Design the left aileron of a small tilt-wing aircraft, two a year. It turns ±25° on a 2.5 mm wire and continues the wing's section, which is 23 mm thick at the hinge and ends 74 mm behind it in a 1.4 mm edge. Distances along the span are from the aircraft's centreline. The flap ends at 428 mm and the fixed wing tip begins at 608 mm. A fixed lug holds the wire from 425 to 433 mm and reaches 14 mm behind it. The wing's cove follows the hinge with a radius 0.6 mm larger than the section's half thickness. A pushrod runs fore and aft below the wing, 26 mm from the hinge; its 3 mm bolt passes through a ball whose inboard face lies at 501 mm. The servo can push with 77 N, while the air needs only 0.2 N m about the hinge.

The surface must be light, follow the wing and take 77 N at one point. I print it in PA12 as one hollow piece with its horn, so no joint carries the servo's force.

The nose is round about the wire and 0.3 mm under the wing's half thickness. With the cove that leaves 0.9 mm. Just behind the wire the skin has the full half thickness, so 0.6 mm are left where it turns into the cove. The inner end is notched round the fixed lug with 1.8 mm to spare at its side. The wire's hole is 2.8 mm, so a printed bore lets it through.

The horn is 3 mm thick and leans some 38° from upright, so 61 of the 77 N act across it. At the surface it is about 10 mm wide, square to its length, and 61 N on a 14 mm lever give some 18 MPa in bending. Near the eye it is only 8 mm wide, and there the offset counts for more: the rod pulls 5.5 mm beside the plate's middle, which bends the leaning plate across its thickness with 260 N mm and twists it with 330 N mm. With the direct pull that is some 24 MPa of tension and 21 MPa of shear on one face, together √(24² + 3 × 21²) = 44 MPa. PA12 yields at 45 MPa or so, so the horn as drawn has nothing in hand. It must become 4 mm thick, with the extra millimetre on its inboard side, away from the ball; the same sum then gives about 29 MPa. The cavity stops on both sides of the horn, so that it grows out of a solid web. A 1 mm boss keeps the rod end's ball off the plate.

Elsewhere the wall is about 1 mm at the nose. A hole along the span lets the loose powder out.

The part in CadQuery (millimetres):

```python
"""Aileron left."""

import math
import cadquery as cq


def cos(a):
    return math.cos(math.radians(a))


def tan(a):
    return math.tan(math.radians(a))


def between(a, b, share):
    return a + (b - a) * share


def steps(a, b, count):
    return [between(a, b, k / count) for k in range(count + 1)]


X = cq.Vector(1, 0, 0)
PLAY = 0.3  # between printed pieces
TILT_Z = 570
ROOT_Y = 156
ROTOR_Y = 655
DROOP_Y, DROOP = 130, 4.3  # where the wing begins to droop, and by how many degrees
ROOT_LE, ROOT_TE, TIP_LE, TIP_TE = 108, -153, 49, -138
WING_THICK = 0.155
EDGE = 1.4
HINGE_ROOT = -81
HINGE_TIP = -63
LUG_L = 14
PLATE, ARM, TIP, EYE, WIRE, LAND = (12.6, 15.6), 26, 3.5, 3, 2.5, 5.5
ARM_BOSS = 1
SPAN, HOLLOW, LUG, SERVO_AT = (430, 607), (440, 603), (425, 434), 484


def half_thickness(x, le, te, thick):
    """A symmetric four-digit aerofoil with a blunt trailing edge."""
    s = min(max((le - x) / (le - te), 0), 1)
    return 5 * thick * (0.2969 * math.sqrt(s) - 0.126 * s - 0.3516 * s ** 2 + 0.2843 * s ** 3 - 0.1036 * s ** 4) + s * EDGE / 2


CHORD_STEPS = [1 - cos(a) for a in steps(0, 90, 12)]


def wing_station(y):
    """Height, leading edge, trailing edge and thickness of the left wing at y."""
    share = (y - ROOT_Y) / (ROTOR_Y - ROOT_Y)
    le, te = between(ROOT_LE, TIP_LE, share), between(ROOT_TE, TIP_TE, share)
    return TILT_Z - (y - DROOP_Y) * tan(DROOP), le, te, WING_THICK * (le - te)


def aerofoil(y):
    z, le, te, thick = wing_station(y)
    xs = [between(le, te, s) for s in CHORD_STEPS]
    upper = [(x, half_thickness(x, le, te, thick)) for x in xs]
    lower = [(x, -t) for x, t in upper]
    parameters = list(range(len(xs)))
    return (
        cq.Workplane("XZ", origin=(0, y, z))
        .spline(upper, parameters=parameters)
        .lineTo(*lower[-1])
        .spline(lower, parameters=parameters)
        .wire()
        .val()
    )


def loft(*outlines):
    return cq.Workplane(obj=cq.Solid.makeLoft(list(outlines), True))


def wing_hinge(y):
    return between(HINGE_ROOT, HINGE_TIP, (y - ROOT_Y) / (ROTOR_Y - ROOT_Y))


def hinge_point(y):
    return cq.Vector(wing_hinge(y), y, wing_station(y)[0])


def hinge_frame(y):
    """On the hinge at station y: x forward, z along the hinge, y toward the horn's eye, which is down on the wing."""
    along = (hinge_point(SPAN[1]) - hinge_point(SPAN[0])).normalized()
    return cq.Plane(hinge_point(y), X - along * along.x, along)


def nose_radius(y):
    return half_thickness(wing_hinge(y), *wing_station(y)[1:])


def along_hinge(s0, s1, grow, tail):
    """A round nose about the hinge, closed behind by the points that tail gives."""
    outlines = []
    for s in (s0, s1):
        r = nose_radius(s) + grow
        outlines.append(
            cq.Workplane(hinge_frame(s))
            .moveTo(0, -r)
            .threePointArc((r, 0), (0, r))
            .polyline(tail(s), includeCurrent=True)
            .close()
            .val()
        )
    return loft(*outlines)


def behind_hinge(s0, s1, grow):
    return along_hinge(s0, s1, grow, lambda s: [(0, 30), (-120, 30), (-120, -30), (0, -30)])


def lug_block(grow):
    a, b = (hinge_point(s) for s in LUG)
    back, front = -LUG_L - 5.5 * grow, 40
    return (
        cq.Workplane(hinge_frame(LUG[0]))
        .workplane(offset=-grow)
        .moveTo((back + front) / 2, 0)
        .rect(front - back, 80)
        .extrude((b - a).Length + 2 * grow)
    )


def hinge_hole(s0, s1, d, x=0):
    length = (hinge_point(s1) - hinge_point(s0)).Length
    return cq.Workplane(hinge_frame(s0)).moveTo(x, 0).circle(d / 2).extrude(length)


frame = hinge_frame(SERVO_AT)
r, (z0, z1) = nose_radius(SERVO_AT), PLATE


def chord(s):
    return (wing_hinge(s) - wing_station(s)[2]) * frame.xDir.x


rib = cq.Workplane(frame).workplane(offset=z0 - 1).moveTo(-35, 0).rect(110, 40).extrude(z1 - z0 + 2)
room = along_hinge(*HOLLOW, -PLAY - 1, lambda s: [(11 - chord(s), 0.8), (11 - chord(s), -0.8)]).cut(rib)

# the horn
horn = (
    cq.Workplane(frame)
    .workplane(offset=z0)
    .polyline([(-ARM, 0), (-6, 0), (-5, r), (TIP * 0.9, ARM - TIP * 0.4), (-TIP * 0.8, ARM + TIP * 0.6), (-ARM, r / 3)])
    .close()
    .extrude(z1 - z0)
    .moveTo(0, ARM)
    .circle(TIP + 0.5)
    .extrude(z1 - z0)
    .moveTo(0, ARM)
    .circle(LAND / 2)
    .extrude(z1 - z0 + ARM_BOSS)
    .moveTo(0, ARM)
    .circle((EYE + 0.2) / 2)
    .cutBlind(5)
)

ends = SPAN[0] - 1, SPAN[1] + 1
result = (
    loft(aerofoil(ROOT_Y), aerofoil(ROTOR_Y))
    .intersect(behind_hinge(*SPAN, -PLAY))
    .cut(lug_block(0.8))
    .cut(room)
    .union(horn)
    .cut(hinge_hole(*ends, WIRE + PLAY))
    .cut(hinge_hole(*ends, max(0.55 * r, 4), -0.9 * r))  # lets the powder out
)
```
